At the back of a robot's wrist the last motor ends flush with a machined face, with its two plugs pointing backward. Cover them. The wrist has to reach IP67.

The face is 88 x 66 mm with well rounded ends and lies 50 mm behind the wrist's bending axis. From its centre, M3 threads are at 37.5 mm to each side and 27 mm above and below. A rubber gasket, 0.8 mm thick when squeezed, goes between. A small cable clip is screwed to the same face, 31 mm to one side and 10.5 mm off the long centre line; it stands 7 mm high on a foot 7 mm wide.

The wrist swings ±135° between two cheeks 90 mm apart, and the wall behind it is 128 mm from the axis. The leads need about 18 mm behind the motor to turn. We build 800 arms a year.

The leads set the depth. A cap 22 mm high with a 3.5 mm top gives 18.5 mm inside, and the gasket adds a little. Its back then lies 73 mm from the bending axis, far from the wall at 128.

In plan it is a slot shape, 86 by 64 mm, just inside the wrist's face. That leaves 2 mm to each cheek at the rim and more above it, as the sides lean in by 8° and the top edge is rounded at 17 mm. The side wall is kept to about 4.5 mm, so the cable clip just fits inside.

I cast it in sand from A356, face the rim for the gasket and paint the outside. Four M3 x 10 screws bear on 4 mm of metal, one on each side, in flutes that let a driver in from behind. IP67 still has to be tested with the leads in place.

The part in CadQuery (millimetres):

```python
"""Wrist cap.

The part stands with its rim on z = 0, which is 0.8 mm behind the wrist's face, on the squeezed gasket. Its z points backward,
away from the wrist, and its x runs along the long side.
"""

import math
import cadquery as cq

DRAFT = 1.2
SLOPE = math.tan(math.radians(DRAFT))
CLEARANCE = 3.4
COUNTERBORE = 6.5

EDGE_R, EDGE_SPAN = 32, 22  # the end radius of the outline and the distance between its centres
POINTS = [(37.5, 0), (0, 27), (-37.5, 0), (0, -27)]
EAR = 4  # The thickness under the screws' heads
HEIGHT = 22  # high enough for the motor's leads to turn inside
CUP_DRAFT = 8
CROWN = 17
WALL = 3.5


def pad(r, start, end, crown):
    """The cup's outline drawn from start to end, with draft and a rounded top."""
    top_r = r - (end - start) * math.tan(math.radians(CUP_DRAFT))
    return (
        cq.Workplane("XY", origin=(0, 0, start))
        .slot2D(EDGE_SPAN + 2 * r, 2 * r)
        .workplane(offset=end - start)
        .slot2D(EDGE_SPAN + 2 * top_r, 2 * top_r)
        .loft(ruled=True)
        .faces(">Z")
        .edges()
        .fillet(crown)
    )


def flute(x, length, r, start):
    """A groove that widens outward along +x and upward with the draft."""
    end = HEIGHT + 1
    c = -3 / length
    s = math.sqrt(1 - c**2)
    sections = []
    for level in (start, end):
        near = r - (end - level) * SLOPE
        far = near + 3
        sections.append(
            cq.Workplane("XY", origin=(x, 0, level))
            .moveTo(near * c, near * s)
            .threePointArc((-near, 0), (near * c, -near * s))
            .lineTo(length + far * c, -far * s)
            .lineTo(length + far * c, far * s)
            .close()
            .val()
        )
    return cq.Workplane(obj=cq.Solid.makeLoft(sections, True))


def flutes(grow, start):
    """A groove from each screw's seat up the side of a cover."""
    r = COUNTERBORE / 2 + 1.2 + grow + HEIGHT * SLOPE
    grooves = []
    for k, (x, y) in enumerate(POINTS):
        edge = EDGE_R if x == 0 else EDGE_R + EDGE_SPAN / 2
        at = math.hypot(x, y)
        grooves.append(flute(at, 4 * (edge - at), r, start).rotate((0, 0, 0), (0, 0, 1), 90 * k))
    return grooves


cover = pad(EDGE_R, -2, HEIGHT, CROWN)
for groove in flutes(0, EAR + 1.5):
    cover = cover.cut(groove)

hollow = pad(EDGE_R - WALL - 1, -3, HEIGHT - WALL, CROWN - WALL)
for groove in flutes(WALL, -4):
    hollow = hollow.cut(groove)

# The rim and the screw holes
rim = cq.Workplane("XY", origin=(0, 0, -3)).box(110, 90, 3, centered=(True, True, False))
screw_holes = cq.Workplane("XY").pushPoints(POINTS).circle(CLEARANCE / 2).extrude(EAR + 2)
screw_seats = cq.Workplane("XY", origin=(0, 0, EAR)).pushPoints(POINTS).circle(COUNTERBORE / 2).extrude(2)

result = cover.cut(hollow).cut(rim).cut(screw_holes).cut(screw_seats)
```
